Rotor shaft of a servo motor. Positions in mm from the mounting flange's face, plus toward the driven end.

- Driven end: 19 h6, 40 usable, tip at +58; key 5 x 5 x 25, open at the tip.
- An oil seal may run on a 24 diameter between -2 and +10.
- Front bearing, bore 25, from -8 to -23, held both ways along the shaft. The housing hole ahead of it is 25, with a 45 relief from -4.5 to -8.
- Rotor core with end plates, bore 36, from -47 to -162.5, pressed on from behind.
- Rear bearing, bore 20, from -189.9 to -203.9, slides with the shaft.
- Encoder hub: blind bore 10, from -216.4, seats on the shaft's end at -234.5 and is drawn on by a central M4.
- Loads: 490 N radial at the tip, 98 N axial, 15 N m, 3,000 rpm.
- 6,000 a year.

490 N at the tip bends the fillet behind the 19 mm end with 20 N m, or 30 MPa, so plain C45 bar is enough. The shaft is turned between chuck and tailstock, and all seats but the core's are ground.

Diameters fall from a 40 mm collar toward both ends, so the bearings, the core and the hub each go on to a stop of their own. The core's front plate stops on that collar. Its seat is knurled to 36.04 mm over the crests, which bites into the 36 mm bores and carries the torque without a key.

The bearing journals are 0.01 mm over size and end at shoulders of 31 and 26 mm, with undercuts for the grinding wheel. A circlip groove, 23.9 mm across, holds the front bearing from ahead. The 24 mm collar has a 15° taper to lead a seal's lip on. The tail is 9.99 mm, an easy slide for the hub, with an M4 thread in its centre hole.

CAD program (build123d, mm):

```python
"""Shaft."""

import math
from build123d import *

LEAD_IN = 0.5
PITCH = {3: 0.5, 4: 0.7, 5: 0.8, 6: 1.0}
FRONT_BEARING, FRONT_BEARING_Z = (25, 52, 15), -8  # 6205, sealed
PLATE_Z = FRONT_BEARING_Z - FRONT_BEARING[2]
FRAME_END = -207
SEAT_Z = -5.5
REAR_BEARING = (20, 47, 14)
WAVE, WAVES = (46.6, 39.2, 0.6, 2.0), 2  # outside, bore, sheet, fitted height; 3.94 high when free, 52 N/mm: two nested press with 200 N
WAVES_HIGH = WAVE[3] + (WAVES - 1) * WAVE[2]
SHIM = (46.9, 37.1, 0.5)  # keeps the washer's crests off the aluminium
LAMINATION_T, LAMINATIONS, CORE_Z = 0.5, 219, -50
CORE_LONG = LAMINATION_T * LAMINATIONS
TIP_Z, END_D, END_LONG, END_FILLET = 58, 19, 40, 1  # 19 h6 shaft end
COLLAR_D, COLLAR_TAPER, COLLAR_ANGLE = 24, 2.5, 15  # the taper leads an oil seal's lip on
KEY_W = 5
KEY_LONG = 25
KEYWAY_DEEP = 3
KEYWAY_W = KEY_W - 0.02  # P9
CENTRE_D = 4  # 60 degree centre holes
JOURNAL_FIT = 0.01  # k5 in the bearings' bores
UNDERCUT_W, UNDERCUT_DEEP = 2, 0.2  # for the grinding wheel
CLIP = dict(groove=23.9, slot=1.3, t=1.2, back=3, lug=4.4, lug_w=4, gap=4.2, hole=2)  # DIN 471 25 x 1.2
CLIP_EDGE = 1.7
FRONT_SHOULDER_D, REAR_SHOULDER_D, STOP_D, STOP_LONG = 31, 26, 40, 4
ROTOR_SEAT_D = 36
ROTOR_FIT = 0.04
BALANCE_T = 3
TAIL_D, TAIL_PLAY, TAIL_EDGE, TAIL_CENTRE_D, TAIL_TAP_DEEP = 10, 0.01, 0.8, 5, 10  # g6, with a tapped centre hole
CENTRE_DEEP, TAIL_CENTRE_DEEP = (d / 2 / math.tan(math.radians(30)) for d in (CENTRE_D, TAIL_CENTRE_D))
SPRING_HIGH = 6
SPRING_PAD_HIGH = 1
HUB_FLOOR_Z = 15
ENCODER_Z = FRAME_END + SEAT_Z - SPRING_HIGH - SPRING_PAD_HIGH
TAIL_Z = ENCODER_Z - HUB_FLOOR_Z


def lean(depth, angle):
    return depth * math.tan(math.radians(angle))


def half_section(points):
    """A face to revolve about z, from (radius, z) or (radius, z, corner radius)."""
    with BuildSketch() as section:
        Polygon(*[p[:2] for p in points], align=None)
        for p in points:
            if len(p) == 3:
                fillet(section.vertices().sort_by_distance((p[0], p[1], 0))[0], p[2])
    return Plane.XZ * section.sketch


def drilled_deep(thread, deep):
    return deep + 2 * PITCH[thread]


def tapped(thread, deep):
    """A blind tapped hole along -z: the thread, then the tap drill's run-out and its 140 degree point."""
    r, core, floor = thread / 2, (thread - PITCH[thread]) / 2, -drilled_deep(thread, deep)
    with BuildPart() as hole:
        revolve(half_section([(0, 0), (r, 0), (r, -deep), (core, -deep), (core, floor), (0, floor - lean(core, 20))]), Axis.Z)
    return hole.part


BACK = Rot(0, 180, 0)  # turns a piece to face the rear
REAR_BEARING_Z = FRAME_END + SHIM[2] + WAVES_HIGH
CLIP_Z = FRONT_BEARING_Z - (CLIP["slot"] - CLIP["t"]) / 2  # where the circlip's groove starts
STOP_Z = CORE_Z + BALANCE_T
SEAT_END_Z = CORE_Z - CORE_LONG - BALANCE_T - 2


def shaft_profile():
    """Radius and z from the tip to the tail; a third number rounds the corner."""
    end, collar, shoulder, stop = END_D / 2, COLLAR_D / 2, FRONT_SHOULDER_D / 2, STOP_D / 2
    front, rear = ((b[0] + JOURNAL_FIT) / 2 for b in (FRONT_BEARING, REAR_BEARING))
    seat, waist, tail = (ROTOR_SEAT_D + ROTOR_FIT) / 2, REAR_SHOULDER_D / 2, (TAIL_D - TAIL_PLAY) / 2
    collar_z, rear_z, c = TIP_Z - END_LONG - END_FILLET, REAR_BEARING_Z + REAR_BEARING[2], LEAD_IN
    journal_z = CLIP_Z + CLIP["slot"] + CLIP_EDGE
    return [(end - c, TIP_Z), (end, TIP_Z - c), (end, collar_z, END_FILLET), (collar - lean(COLLAR_TAPER, COLLAR_ANGLE), collar_z), (collar, collar_z - COLLAR_TAPER),
            (collar, journal_z + 1), (front, journal_z), (front, PLATE_Z), (shoulder - c, PLATE_Z), (shoulder, PLATE_Z - c),
            (shoulder, STOP_Z + STOP_LONG, 2), (stop - c, STOP_Z + STOP_LONG), (stop, STOP_Z + STOP_LONG - c), (stop, STOP_Z), (seat, STOP_Z),
            (seat, SEAT_END_Z + 1.5), (seat - c, SEAT_END_Z), (waist, SEAT_END_Z, 2), (waist, rear_z + c), (waist - c, rear_z), (rear, rear_z),
            (rear, REAR_BEARING_Z), (rear - c, REAR_BEARING_Z - 1), (tail, REAR_BEARING_Z - 1, 1), (tail, TAIL_Z + TAIL_EDGE), (tail - TAIL_EDGE, TAIL_Z)]


def shaft_grooves():
    """Root radius and both ends of the undercut at each bearing's shoulder, and of the circlip's groove."""
    rear_z = REAR_BEARING_Z + REAR_BEARING[2]
    return [(FRONT_BEARING[0] / 2 - UNDERCUT_DEEP, PLATE_Z, PLATE_Z + UNDERCUT_W), (REAR_BEARING[0] / 2 - UNDERCUT_DEEP, rear_z, rear_z - UNDERCUT_W),
            (CLIP["groove"] / 2, CLIP_Z, CLIP_Z + CLIP["slot"])]


def key_outline(wide):
    """One end round, the other flush with the shaft's tip."""
    with BuildSketch() as outline:
        SlotOverall(2 * KEY_LONG, wide)
        Rectangle(KEY_LONG, KEY_W, align=(Align.MIN, Align.CENTER), mode=Mode.INTERSECT)
    return outline.sketch


KEY_PLACE = Plane((END_D / 2 - KEYWAY_DEEP, 0, TIP_Z), x_dir=(0, 0, -1), z_dir=(1, 0, 0)).location

with BuildPart() as shaft:
    revolve(half_section([(0, TIP_Z - CENTRE_DEEP), (CENTRE_D / 2, TIP_Z), *shaft_profile(), (TAIL_CENTRE_D / 2, TAIL_Z), (0, TAIL_Z + TAIL_CENTRE_DEEP)]), Axis.Z)
    with Locations(Pos(0, 0, TAIL_Z) * BACK):
        add(tapped(4, TAIL_TAP_DEEP), mode=Mode.SUBTRACT)
    for root, start, end in shaft_grooves():
        revolve(half_section([(root, start), (root + 1, start), (root + 1, end), (root, end)]), Axis.Z, mode=Mode.SUBTRACT)
    extrude(KEY_PLACE * key_outline(KEYWAY_W), amount=KEY_W, mode=Mode.SUBTRACT)

result = shaft.part
```
